When the lid of a benchtop centrifuge is shut, this ring closes the gap round the mouth of the chamber. The mouth is a 224 mm hole in a level deck, which is flat for at least 6 mm round it; the lid's flat underside, swinging about a hinge 118 mm behind the mouth's centre and held by a single latch in front, comes to rest 4 mm above the deck, and 0.3 mm higher at the latch, where a spring lifts it through the catch's play. A rotor 212 mm across is lifted out through the mouth, the lid is shut by hand 25,000 times, the ring is wiped with 70% ethanol at 5 to 40 °C, and 3,000 are made a year.

One latch and one hand have to close this seal, so it must need little force. A solid ring would have to be crushed; a thin lip only bends. The lip tapers from 0.9 to 0.6 mm and rises outward at about 35 degrees to the deck. Free, its rounded tip stands 4.73 mm above the deck. The lid bends it down by 0.73 mm at the back, but by only about 0.45 mm in front, where the catch's play lets the lid rise.

EPDM bears ethanol and keeps its spring through many closings. I compression mould the ring, and part the mould under the flange, so that no flash lies on the sealing edge.

A flange 5 mm wide and 1.2 mm thick gives the bond on the deck its area. A skirt hangs 4 mm into the mouth, which centres the ring while it is bonded and covers the hole's edge. The skirt is 1.6 mm thick and leaves 220.6 mm open, about 4 mm on each side of the rotor.

The model, in build123d:

```python
"""Gasket."""

from build123d import *

DECK = 187
MOUTH_R = 112
LINER_Z = 191


def turned(*points):
    """A solid of revolution about z through (r, z), or (r, z, corner radius)."""
    with BuildPart() as part:
        with BuildSketch(Plane.XZ) as section:
            Polygon(*[p[:2] for p in points], align=None)
            for r, z, radius in (p for p in points if len(p) == 3):
                fillet(section.vertices().sort_by_distance((r, z))[0], radius)
        revolve(axis=Axis.Z)
    return part.part


r, lip = MOUTH_R, LINER_Z - DECK + 0.8

result = turned((r - 1.7, -4), (r - 0.1, -4), (r - 0.03, 0), (r + 5, 0), (r + 5, 1.2), (r - 0.4, 1.2, 0.3), (r + 3.5, lip - 0.45), (r + 3.1, lip, 0.2), (r - 1.7, 1.4))
```
